- Two of these join the table of a vacuum packaging machine to its frame, one near each end. Each also stiffens the 5 mm table plate.
- Datum: top of the frame's side rail, middle of its length. The plate's underside is 141 mm higher.
- The table's front and rear skirts have their inner faces 277 mm from the middle. Both are to be tied together.
- M8 bolts come up through the rail 150 mm to each side of the middle.
- Upright strips, 25 mm high, stand on the frame: across both ends, from 244 to 248 mm from the middle, and lengthwise, 15 mm outboard of the bolts.
- Vacuum above the plate lets the atmosphere lift it. This part's share is a strip 97 × 520 mm: 0.101 × 97 × 520 = 5.1 kN, 250,000 times in ten years. Weight adds less than 1 kN.
- Lifting slings pass through above each bolt.
- Damp and salty.
- 1200 a year.

An angle of 4 mm stainless steel 304 gives a foot for the bolts and an upright web under the plate. It is laser-cut and needs one fold.

The web is 141 mm high, the full distance from rail to plate, and 554 mm long, so that it can be welded to both skirts. With 5.1 kN between them the bending moment is 2550 × (277 − 130) = 375,000 N·mm. The web alone has 4 × 141²/6 = 13,250 mm³, which gives 28 MPa at mid-length, a modest figure for a welded part under repeated load.

The foot is 37 mm wide and stops 5 mm short of the lengthwise strip. It is only 480 mm long. Beyond it the web steps up 31 mm and passes 6 mm over the strips at the ends. The step has a 5 mm radius, because a sharp corner would start cracks.

The bolt holes are 9 mm. Two 70 mm holes in the web take the slings. They lie away from mid-length, where bending is greatest.

The model, in build123d:

```python
"""Table bearer."""

from build123d import *

SKIN_Z = 115
SKIN_H = 535
SKIN = 1
FRAME_Z1 = SKIN_Z + SKIN_H - SKIN
TABLE_D = 560
TABLE_Z = 795
PLATE_T, SKIRT_T = 5, 3
UNDER_Z = TABLE_Z - PLATE_T
SKIRT_IN = TABLE_D / 2 - SKIRT_T
BEARER_X, BEARER_FOOT, BEARER_L, BEARER_T, BEARER_R, SLING_HOLE_D, SLING_HOLE_Z = 416, 37, 480, 4, 5, 70, 60
BEARER_STEP, BEARER_STEP_R = 31, 5  # above the neck strips the web runs on to both skirts
TABLE_BOLT_X = 443
TABLE_BOLT_Y = 150
M3, M4, M5, M6, M8, M10, M10_FINE = (3, 0.5), (4, 0.7), (5, 0.8), (6, 1), (8, 1.25), (10, 1.5), (10, 1)  # ISO 261
CLEARANCE = {M3: 3.2, M4: 4.5, M5: 5.5, M6: 6.6, M8: 9, M10: 11, M10_FINE: 10.5}  # ISO 273
RIGHT = (1, 0, 0)
LEFT = (-1, 0, 0)
REAR = (0, 1, 0)
UP = (0, 0, 1)
ON_BASE = (Align.CENTER, Align.CENTER, Align.MIN)
CUT = Mode.SUBTRACT
BOTH = (-1, 1)


def at(origin, up=UP, right=None):
    """A place whose z points along up and whose x points along right."""
    return Location(Plane(origin, x_dir=right or (REAR if tuple(up) in (RIGHT, LEFT) else RIGHT), z_dir=up))


def boss(diameter, length, starts=((0, 0, 0),), way=UP, mode=Mode.ADD):
    """Cylinders from each start along way."""
    with Locations(*(at(start, way) for start in starts)):
        Cylinder(diameter / 2, length, align=ON_BASE, mode=mode)


def drill(diameter, depth, starts=((0, 0, 0),), way=UP):
    boss(diameter, depth, starts, way, CUT)


def profile(points, plane=Plane.XY):
    """A closed outline; a third number rounds that corner."""
    with BuildSketch(plane) as outline:
        flat = [p[:2] for p in points]
        clockwise = sum((b[0] - a[0]) * (b[1] + a[1]) for a, b in zip(flat, flat[1:] + flat[:1])) > 0
        Polygon(*(flat[::-1] if clockwise else flat), align=None)
        for x, y, radius in (p for p in points if len(p) == 3):
            fillet(outline.vertices().sort_by_distance((x, y, 0))[0], radius)
    return outline.sketch


def beside(points, distance):
    """The polyline that runs at a distance to the left of points."""
    points = [Vector(p) for p in points]
    normals = [(b - a).normalized().rotate(Axis.Z, 90) for a, b in zip(points, points[1:])]
    return [tuple(p + (a + b) * (distance / (1 + a.dot(b))))[:2] for p, a, b in zip(points, normals[:1] + normals, normals + normals[-1:])]


def folded(points, thickness, radius, plane=Plane.XY):
    """The section of a sheet with one face through points, the outside of its first bend. A third number gives a bend its own inner radius."""
    line = [p[:2] for p in points]
    lefts = [(Vector(b) - a).cross(Vector(c) - b).Z > 0 for a, b, c in zip(line, line[1:], line[2:])]
    radii = [p[2] if len(p) == 3 else radius for p in points[1:-1]]

    def face(run, outside):
        return [run[0], *((*p, r + thickness * (left == outside)) for p, r, left in zip(run[1:-1], radii, lefts)), run[-1]]

    return profile(face(line, lefts[0]) + face(beside(line, thickness if lefts[0] else -thickness), not lefts[0])[::-1], plane)


with BuildPart() as part:
    extrude(folded([(0, UNDER_Z - FRAME_Z1), (0, 0), (BEARER_FOOT, 0)], BEARER_T, BEARER_R, Plane.XZ), SKIRT_IN, both=True)
    for side in BOTH:
        notch = [(side * BEARER_L / 2, 0), (side * BEARER_L / 2, BEARER_STEP, BEARER_STEP_R), (side * SKIRT_IN, BEARER_STEP), (side * SKIRT_IN, 0)]
        extrude(profile(notch, Plane.YZ), BEARER_FOOT, mode=CUT)
    drill(CLEARANCE[M8], BEARER_T, [(TABLE_BOLT_X - BEARER_X, s * TABLE_BOLT_Y) for s in BOTH])
    drill(SLING_HOLE_D, BEARER_T, [(0, s * TABLE_BOLT_Y, SLING_HOLE_Z) for s in BOTH], RIGHT)

result = part.part
```
